A 33 kg battery, 238 mm wide, 500 mm long and 220 mm high, has to hang between two cross tubes of a rink vehicle's frame and lift out upward. The tubes' facing sides are 552 mm apart and 80 mm deep, with M6 threads at mid-depth 95 mm to one side and 50 mm to the other of the battery's centre line; two upright M6 rods, 259 mm ahead of and behind its middle, pull a clamping bar down on it and need an anchor below. A moving cutter guard rises to 17 mm under the tubes' lower edges, jolts reach three times the battery's weight, meltwater gets in, and 20 are needed a year.

The battery should sit low, but the cutter guard leaves only 17 mm under the tubes. I set the floor's underside 7 mm below them, which leaves room for press-in nuts under the floor.

The tray is 3 mm aluminium 5052-H32, laser-cut and bent up on four sides. It is light, stands meltwater and needs no tool. The end walls are 87 mm high, stand 1 mm clear of the tubes and take two M6 screws each. At 552 mm outside, exactly the space between the tubes, the tray would jam on its way down if a bend or a weld were half a millimetre out, so it is 550 mm long. Slotted shims of stainless sheet, 20 mm wide, 50 mm long and as thick as the gap that is found, fill the 1 mm or so at each screw. They are pushed down from above over the loose screws, which are then tightened.

The side walls are 45 mm high, enough to keep the battery in place and to stiffen the floor. At three times its weight, 970 N spread over the battery's 500 mm, on a span of 552 mm, gives 73 N·m and about 21 MPa in the walls' upper edges.

Inside it is 246 mm wide, 4 mm more than the battery on each side. The 22 mm left at each end makes room for the rods, whose nuts press into 8.7 mm holes in the floor. The walls stop 7 mm short of each corner, which clears the bends and drains water.

The model, in CadQuery:

```python
"""Battery tray."""

import cadquery as cq

CLEAR = {3: 3.4, 4: 4.5, 5: 5.5, 6: 6.6, 8: 9, 10: 11}
CLINCH = {4: (5.4, 7.9, 2), 6: (8.7, 11, 4)}  # self-clinching nuts: hole, body, height
TUBE = 30
DEEP_TUBE = 80
RAIL_BOTTOM = 185
CROSS_TOP = RAIL_BOTTOM + TUBE
CROSS_Z = CROSS_TOP - DEEP_TUBE / 2
CROSS_Y = (-385, -245, 337, 395)
TRAY_BOLT_X = (-235, -90)
BATTERY_X = -140
TRAY_PLAY = 1  # between each end wall and its tube; slotted shims fill it at the screws
TRAY_W, TRAY_L, TRAY_Z, TRAY_SIDE, SHEET = 252, CROSS_Y[2] - CROSS_Y[1] - TUBE - 2 * TRAY_PLAY, 128, 45, 3
ROD_Y = 259


def fold(span, height, thickness, plane, width, bend=1):
    """Sheet bent to a U, span wide and height high outside; each bend has so many thicknesses as its inner radius."""
    a, t = span / 2, thickness
    r = (bend + 1) * t
    return (
        cq.Workplane(plane)
        .moveTo(-a, height)
        .lineTo(-a, r)
        .tangentArcPoint((-a + r, 0), relative=False)
        .lineTo(a - r, 0)
        .tangentArcPoint((a, r), relative=False)
        .lineTo(a, height)
        .lineTo(a - t, height)
        .lineTo(a - t, r)
        .tangentArcPoint((a - r, t), relative=False)
        .lineTo(-a + r, t)
        .tangentArcPoint((-a + t, r), relative=False)
        .lineTo(-a + t, height)
        .close()
        .extrude(width / 2, both=True)
    )


def tray(size, side, end, thickness=SHEET, corner=7):
    """An open box of sheet, standing on z = 0, with walls side high along y and end high along x; each stops so far short of a corner."""
    sides = fold(size[0], side, thickness, "XZ", size[1] - 2 * corner)
    ends = fold(size[1], end, thickness, "YZ", size[0] - 2 * corner)
    return sides.union(ends)


bolt_holes = (
    cq.Workplane("XZ")
    .pushPoints([(x - BATTERY_X, CROSS_Z - TRAY_Z) for x in TRAY_BOLT_X])
    .circle(CLEAR[6] / 2)
    .extrude(TRAY_L, both=True)
)
rod_holes = (
    cq.Workplane("XY")
    .pushPoints([(0, -ROD_Y), (0, ROD_Y)])
    .circle(CLINCH[6][0] / 2)
    .extrude(2 * SHEET, both=True)
)

pan = tray((TRAY_W, TRAY_L), TRAY_SIDE, CROSS_TOP - TRAY_Z).cut(bolt_holes).cut(rod_holes)

result = pan
```
